The head on a tailstock's quill carries an offset centre and has no key, so an adjustable slideway under it must stop it from swinging and hold it up. The head's flat is 27 mm wide, lies 15.5 mm below the quill's axis and slides 15 mm lengthwise, pressing down with up to 310 N in abrasive dust; below it, a bracket's foot reaches 46 mm out from the bracket's face, with its top 24.8 mm straight below the axis and falling 1:20 towards the rear. Two slots through the foot, 4.5 mm wide and 11.5 and 36 mm from that face, allow 4 mm of shift from front to back, and with 150 units a year the fitter must be able to take out play in hundredths of a millimetre.

Taking out hundredths by hand needs a reduction, and the foot's 1:20 slope provides it. I make the part a matching wedge, 8.5 mm thick at the front and 10.1 mm at the rear. Pushing it forward by 1 mm lifts its top by 0.05 mm, and the full 4 mm gives 0.2 mm. The load tries to slide it back with only 310 / 20 = 16 N, which friction and two screws hold easily.

It is 31 mm wide: the flat's 27 mm plus the 4 mm of shift, so the flat is supported across its whole width at any setting. It is 44.5 mm long and ends flush with the foot.

The M4 threads come from below and are blind. About 2.4 mm of steel remains above the core holes, so the sliding face has no holes to collect grit.

I mill it from C45 flat bar. The top is induction hardened against the dust, which leaves the threads soft, and both sides are then ground.

The part in build123d (millimetres):

```python
"""Gib: origin on the quill's axis, 27.5 mm behind the bracket's face from which the foot reaches out; x runs out along the foot, y to the rear."""

from build123d import *

PITCH = {4: 0.7, 5: 0.8, 6: 1, 8: 1.25, 10: 1.5, 12: 1.75}
CORE = {4: 3.3, 5: 4.2, 6: 5, 8: 6.8, 10: 8.5, 12: 10.2}
BRACKET_T, FOOT_L = 27.5, 73.5
BRACKET_FRONT = -26
FOOT_TOP = -23.5  # at its front edge
LIP_X = BRACKET_T + 1.5
GIB_W, GIB_TOP = 31, -15.5
GIB_SLOPE = 1 / 20
GIB_XS, GIB_TAP = (LIP_X + 10, FOOT_L - 10), (4, 5.5)


def foot_z(y):
    """The top of the bracket's foot, which falls towards the rear."""
    return FOOT_TOP - (y - BRACKET_FRONT) * GIB_SLOPE


Z = Vector(0, 0, 1)
DOWN = (Align.CENTER, Align.CENTER, Align.MAX)


def holes(places, face, *steps):
    """Stepped holes, each step (diameter, depth), into the face that looks along `face`."""
    with Locations(*[Plane(place, z_dir=face) for place in places]):
        for d, depth in steps:
            Cylinder(d / 2, depth, align=DOWN, mode=Mode.SUBTRACT)


def tapped(size, depth):
    """The steps of a blind thread: the core hole runs on for two pitches."""
    return (size, depth), (CORE[size], depth + 2 * PITCH[size])


half = GIB_W / 2
with BuildPart() as gib:
    with BuildSketch(Plane.YZ.offset(LIP_X)):
        Polygon((-half, foot_z(-half)), (half, foot_z(half)), (half, GIB_TOP), (-half, GIB_TOP), align=None)
    extrude(amount=FOOT_L - LIP_X)
    holes([(x, 0, foot_z(0) - 1) for x in GIB_XS], -Z, *tapped(GIB_TAP[0], GIB_TAP[1] + 1))

result = gib.part
```
